Yearly need is 200,000 of the moving conductor in a double-break snap switch. It links two contacts and jumps 0.5 mm between two pairs of fixed ones, carrying 5 A at 250 V. Datum: the switch's axis; x across, z up, the piece standing square to the axis.

- Contacts: double-faced rivets with 1.5 shanks, at x = ±7.5, z = 0, pressed with about 0.45 N each.
- Plastic carrier: 11.6 wide, top at z = 2.65. It has an upright slot 0.42 wide in each side, with floors at x = ±5.44, down to z = -2. The bridge goes on from above and must not work loose.
- Between the carrier's cheeks, springs and a pin reach up to z = 2.5.
- Chamber: x = ±9.6, z = -2.2 to 4.25.

It should be light, so that it jumps fast. Air up to 70 °C, no lubricant.

Springs and pin fill the middle, so the current has to go over them. The piece is a flat arch, blanked and pierced in one stroke, with no bends that could set the two contacts out of plane.

It is 0.5 mm thick, 0.08 mm over the slots, so the carrier grips its faces. The legs stand 10.8 mm apart, 0.04 mm a side tighter than the slot floors. Near each leg's end a barb stands in by 0.15 mm, sloped on its lower side so that it slides down and then holds.

The crown is the weakest section: 4.1 - 2.65 = 1.45 mm high, or 0.73 mm². That means 6.9 A/mm² over a short 11 mm, a loss of roughly 10 mW at 5 A. Copper-chromium-zirconium keeps most of pure copper's conductivity, but is hard enough for the barbs to bite and the arch to stay flat.

The outer corners have 1 mm radii. At 18.6 mm wide it clears the chamber by 0.3 mm a side.

The part in CadQuery (millimetres):

```python
"""Bridge. A flat arch; y is up from the axis."""

import cadquery as cq

TERMINAL_X = 7.5
BITE, BITE_L = 0.15, 1.2  # how far each barb stands in, and how far its tip is above the leg's end
RIVET_D = 1.5
BRIDGE_X, BRIDGE_Z, BRIDGE_T, BRIDGE_R = 9.3, (-2, 4.1), 0.5, 1  # about the axis
ARCH_X, ARCH_Z, ARCH_R = 5.4, 2.65, 0.3  # it straddles the carrier, and its barbs dig into the slots there
ARCH_BARB = [(ARCH_X + BITE, BRIDGE_Z[0], 0), (ARCH_X - BITE, BRIDGE_Z[0] + BITE_L, 0), (ARCH_X, BRIDGE_Z[0] + BITE_L, 0)]
BRIDGE_HALF = [(BRIDGE_X, BRIDGE_Z[1], BRIDGE_R), (BRIDGE_X, BRIDGE_Z[0], BRIDGE_R), *ARCH_BARB, (ARCH_X, ARCH_Z, ARCH_R)]
BRIDGE_OUTLINE = BRIDGE_HALF + [(-x, z, r) for x, z, r in BRIDGE_HALF[::-1]]

bridge = (
    cq.Workplane("XY")
    .polyline([(x, y) for x, y, _ in BRIDGE_OUTLINE])
    .close()
    .pushPoints([(-TERMINAL_X, 0), (TERMINAL_X, 0)])
    .circle(RIVET_D / 2)
    .extrude(BRIDGE_T / 2, both=True)
)
for x, y, r in BRIDGE_OUTLINE:
    if r:
        bridge = bridge.edges("|Z").edges(cq.selectors.NearestToPointSelector((x, y, 0))).fillet(r)

result = bridge
```
